A loudspeaker driver sits in a steel collar. This part stops splashes and rear sound from passing between them. Depths run forward from the rear face of the driver's ring.

- Driver ring: 48.4 mm across, rear corner rounded 0.5 mm. A wider flange begins 2.6 mm forward. Struts behind the ring reach a 45.6 mm diameter.
- Collar: 50.4 mm bore, inner corner radius 1.5 mm. Its lip lies 1.0 mm behind the driver ring and is open inside 46.6 mm.
- The lip is missing at two opposite places, each about 25 mm wide. Notches beside them cut the collar's wall as far as 0.7 mm forward.
- It goes on the driver first, and must stay there as the driver enters the collar.
- No glue; the driver must come out again.
- Damp air; 30,000 a year.

The lip is interrupted, so a flat gasket or an O-ring on it would leak at the gaps. I use an angled ring that wraps the driver's corner. One leg lies against the lip. The other lies in the bore and reaches 1.8 mm forward, so about 1.1 mm of it still touches unbroken wall in front of the notches.

Both legs are 1.25 mm thick in a 1.0 mm space, a 20% squeeze. On the ring, the inner edge is 45.8 mm across and just clears the struts. The front edge stops 0.8 mm short of the driver's flange. Rubber keeps its volume, so the squeeze lengthens the 1.2 mm straight part of the bore leg by 0.3 mm, and the corner pushes out about as much again: 0.6 mm in all. A leg 0.5 mm longer would have only 0.3 mm of room, and its straight part alone would lengthen by 0.4 mm.

The corner follows the ring's rounding, but that doesn't hold the seal on. With the ring's own 48.4 mm as its bore, it would have no grip and could drop off before the driver is in. So I make all its diameters 1 mm smaller than they are on the ring: a 47.4 mm bore sits there with 2% stretch. That thins the walls by 1%, which still leaves a 19% squeeze. In the collar, the wall's drag then pushes the rear leg against the ring, not off it.

EPDM suits damp air and, stretched like that, holds without glue. The section has an even wall and no undercut, so it is compression moulded and parted at its edges.

CAD program (CadQuery, mm):

```python
"""Seal. z runs rearward; the rear face of the driver's ring is at z = RING_Z1 (10.39)."""

import cadquery as cq

SHEET = 0.91
COLLAR_R, COLLAR_Z = 26.1, 12.3
BORE_R = COLLAR_R - SHEET
DRAW_R = 2  # bend between collar and lip, at the middle of the collar's sheet
SEAL_T, SEAL_FIT = 1.25, 1  # free and fitted: 20% squeeze
RING_R = BORE_R - SEAL_FIT
RING_Z1 = COLLAR_Z - SHEET - SEAL_FIT
FLANGE_Z1 = 7.8
RING_CORNER = DRAW_R - SHEET / 2 - SEAL_FIT
STRUT_R = 22.8
GRIP = 0.5  # free radii are this much smaller than on the ring: 2% stretch holds the seal there
SEAL_R, EDGE_R = RING_R - GRIP, STRUT_R + 0.1 - GRIP  # free bore and inner edge
FRONT_Z = FLANGE_Z1 + 0.8  # room for the bore leg, which the squeeze lengthens by about 0.6

r, z = SEAL_R - RING_CORNER, RING_Z1 - RING_CORNER  # centre of the corner

wall = (
    cq.Workplane("XZ")
    .moveTo(SEAL_R, FRONT_Z)
    .lineTo(SEAL_R + SEAL_T, FRONT_Z)
    .lineTo(SEAL_R + SEAL_T, z)
    .tangentArcPoint((r, RING_Z1 + SEAL_T), relative=False)
    .lineTo(EDGE_R, RING_Z1 + SEAL_T)
    .lineTo(EDGE_R, RING_Z1)
    .lineTo(r, RING_Z1)
    .tangentArcPoint((SEAL_R, z), relative=False)
    .close()
    .revolve(360, (0, 0, 0), (0, 1, 0))
)

result = wall
```
